Robot arm, lift and elbow joints: this link part straddles a servo and passes its torque to the next piece of the arm. There are two in each robot, so ten a year.

Datum: the joint's axis and the servo's mid-plane. On one side the servo's driven disc has its face 26 mm out. It is 28 mm across, with eight M2.5 threads on a 22 mm circle, the first 22.5 degrees off the arm's line, and a 9.8 mm boss standing 2 mm proud. On the other side a free-running disc has the same face and threads, with a 7.6 mm cap and screw head 2.7 mm proud. Both discs are already on the servo when this part goes on.

The next piece bolts on square to the arm, 76 mm from the axis, with four M2.5 screws on a 22 mm circle, at 45 degrees to the joint's axis. The joint turns 125 degrees each way. Stall torque is 8.9 N m, all through the driven disc. Keep it light, as the arm lifts it.

Only one side is driven, so the torque runs down one cheek and twists the web on its way to the next piece. That sets the thickness. A 28 mm wide web of 3 mm sheet sees 3 x 8,900/(28 x 3²) = 106 MPa, about the shear yield of aluminium 5052-H32; 2 mm would see 238 MPa. It should be load-tested.

The fork is laser-cut and bent to a U, 52.3 mm inside, 0.15 mm clear on each side. Its legs are longer than it is wide, so each corner is two 45 degree bends with a short flat between. A press brake can't make the second of them: they are under 7 mm apart, and its die for 3 mm sheet bears 8 mm or more to each side of a bend. Bend the fork over a steel block shaped like its inside, but with its sides leaning in a degree or two toward the hubs to allow for springback, and with a stiff bar clamped along each leg, as the windows start only 4 mm from the bend and would kink. The hub holes are drilled after bending, to line up.

Each hub is slotted open at its end, 10 mm wide with a flared mouth, so that it slides over boss and cap. That leaves six screws per hub, 135 N each.

Windows lighten the cheeks. The 3.5 mm rails beside them carry about 35 MPa, braced by a diagonal cross.

The model, in CadQuery:

```python
"""Long fork. The web's outer face lies on z = 0; the joint's axis runs along y at z = 76, and y = 0 is the servo's mid-plane."""

import math
import cadquery as cq

CLEAR = {2: 2.3, 2.2: 2.5, 2.5: 2.8, 3: 3.4, 4: 4.5, 6: 6.6}  # clearance holes
FIT = 0.15  # a side, where a bracket straddles a servo
LARGE = dict(tail=52, flange=19.5, horn=26, tail_hole=48.5, boss=2)  # EX-106+
HORN_D = 28
HORN_R = 11
HORN_CLOCK = 22.5
HUB_HOLE = 10
FORK_SCREWS = [HORN_CLOCK + 45 * k for k in range(-3, 3)]  # a screw in every hole of a long fork's hub
FORK_T, FORK_LENGTH, FORK_RAIL, FORK_BRACE, FORK_WINDOW = 3, 76, 3.5, (12, 46), 49  # the web carries the joint's torque from the horn's cheek
FORK_FACET = 3.2  # the legs are too long for one square bend


def polar(r, angles, x=0, y=0):
    """Points on a circle; angles run from +y toward +x."""
    return [(x + r * math.sin(math.radians(a)), y + r * math.cos(math.radians(a))) for a in angles]


WEB_SCREWS = polar(HORN_R, range(45, 360, 90))


def bent_block(half, bottom, r):
    """A block whose lower corners are each two bends of 45 degrees with a flat between them."""
    return (
        cq.Workplane("XY", origin=(0, 0, bottom))
        .box(60, 2 * half, 130 - bottom, centered=(True, True, False))
        .edges("|X and <Z")
        .chamfer((FORK_FACET + 2 * r * math.tan(math.pi / 8)) / math.sqrt(2))
        .edges("|X and (not >Z)")
        .fillet(r)
    )


def fold(cheek, inside, t):
    """Bends have an inner radius of one thickness."""
    return bent_block(inside + t, 0, 2 * t).cut(bent_block(inside, t, t)).intersect(cheek)


def long_fork_cheek():
    half, (low, high) = HORN_D / 2, FORK_BRACE
    inner, middle = half - FORK_RAIL, (low + high) / 2

    windows = cq.Workplane("XZ").center(0, middle).rect(2 * inner, high - low).extrude(40, both=True)
    for side in (-1, 1):
        brace = (
            cq.Workplane("XZ", origin=(0, 0, middle))
            .transformed(rotate=(0, 0, side * math.degrees(math.atan2(high - low, 2 * inner))))
            .rect(60, 3)
            .extrude(50, both=True)
        )
        windows = windows.cut(brace)
    top = FORK_LENGTH - 8
    upper = (
        cq.Workplane("XZ")
        .pushPoints([(side * (1.8 + inner) / 2, (FORK_WINDOW + top) / 2) for side in (-1, 1)])
        .rect(inner - 1.8, top - FORK_WINDOW)
        .extrude(40, both=True)
    )
    hub = cq.Workplane("XZ").center(0, FORK_LENGTH).circle((HORN_D + 5) / 2).extrude(50, both=True)
    windows = windows.union(upper.cut(hub)).edges("|Y").fillet(0.7)

    # lead-in for the horn's boss
    r = HUB_HOLE / 2
    lead_in = (
        cq.Workplane("XZ")
        .moveTo(-r, FORK_LENGTH)
        .threePointArc((0, FORK_LENGTH - r), (r, FORK_LENGTH))
        .lineTo(r, FORK_LENGTH + 5)
        .lineTo(r + 3, FORK_LENGTH + half)
        .lineTo(r + 3, FORK_LENGTH + HORN_D)
        .lineTo(-r - 3, FORK_LENGTH + HORN_D)
        .lineTo(-r - 3, FORK_LENGTH + half)
        .lineTo(-r, FORK_LENGTH + 5)
        .close()
        .extrude(50, both=True)
    )

    return (
        cq.Workplane("XZ")
        .moveTo(-half, 0)
        .lineTo(half, 0)
        .lineTo(half, FORK_LENGTH)
        .threePointArc((0, FORK_LENGTH + half), (-half, FORK_LENGTH))
        .close()
        .extrude(40, both=True)
        .cut(windows)
        .cut(lead_in)
    )


FORK_HOLES = polar(-HORN_R, FORK_SCREWS, 0, FORK_LENGTH)

horn_holes = cq.Workplane("XZ").pushPoints(FORK_HOLES).circle(CLEAR[2.5] / 2).extrude(60, both=True)
web_holes = cq.Workplane("XY").pushPoints(WEB_SCREWS).circle(CLEAR[2.5] / 2).extrude(FORK_T)
web_hub = cq.Workplane("XY").circle(HUB_HOLE / 2).extrude(FORK_T)

result = (
    fold(long_fork_cheek(), LARGE["horn"] + FIT, FORK_T)
    .cut(horn_holes)
    .cut(web_holes)
    .cut(web_hub)
)
```
